Three coaxial leads, each 4.2 mm across, run rearward along the underside of a model car's deck and need a grip there, so that a 10 N tug from behind doesn't reach the cameras. An M5 bolt through the deck is the datum and the only fixing; the leads pass it 10 mm to the left and 6.5 and 12 mm to the right. Behind the grip, the left lead must drop until its centre is 3.4 mm below the deck, to pass under a cable tie's 1 mm strap, which starts 9 mm behind the bolt, and into its loop at 23 mm; no lead may bend tighter than 21 mm radius. Up to 26 mm below the deck is free. Ten a year.

A saddle drawn up by the bolt grips all three leads against the deck at once. It is 29 × 12 × 10 mm, with grooves 4.2 mm wide and 3.8 mm deep, so each lead is squeezed by 0.4 mm and no more once the saddle meets the deck. Whether that holds 10 N must be tested.

The gripped lead's centre is 1.9 mm below the deck, so the left one has 1.5 mm to drop. Over 11.5 mm, an S-bend has a radius of (11.5² + 1.5²)/(4 × 1.5) = 22 mm and a steepest slope of 15°. The left groove therefore falls away at 15° over its last 5 mm. A straight groove would hold the lead level for those 5 mm and push the bend up against the tie's strap.

It is printed in ABS, standing on its end. The layers then run along the saddle, the way the bolt bends it, and no groove needs support.

CAD program (build123d, mm):

```python
"""Cable holder. A saddle under the tail: the M5 bolt, which is z, draws it up and squeezes three cables against the deck."""

import math
from build123d import *

M5_CLEAR = 5.5
BOLT_X = 29
CABLE_D = 4.2
HOLDER_L, HOLDER_H, HOLDER_WALL, HOLDER_LANES = 12, 10, 1.4, (-39, -22.5, -17)
RAMP_L = 5
RAMP_ANGLE = 15
CABLE_SQUEEZE = 0.4

lanes = [x + BOLT_X for x in HOLDER_LANES]
left, right = lanes[0] - CABLE_D / 2 - HOLDER_WALL, lanes[-1] + CABLE_D / 2 + HOLDER_WALL
with BuildPart() as holder:
    with BuildSketch(Plane.XZ):
        with Locations(((left + right) / 2, -HOLDER_H / 2)):
            Rectangle(right - left, HOLDER_H)
        with Locations([(x, 0) for x in lanes]):
            SlotOverall(2 * (CABLE_D - CABLE_SQUEEZE), CABLE_D, rotation=90, mode=Mode.SUBTRACT)
    extrude(amount=HOLDER_L / 2, both=True)
    with BuildSketch(Plane.XZ.offset(RAMP_L - HOLDER_L / 2)), Locations((lanes[0], 0)):
        SlotOverall(2 * (CABLE_D - CABLE_SQUEEZE), CABLE_D, rotation=90)
    extrude(amount=HOLDER_L / 2, dir=(0, 1, -math.tan(math.radians(RAMP_ANGLE))), mode=Mode.SUBTRACT)
    Hole(M5_CLEAR / 2)

result = holder.part
```
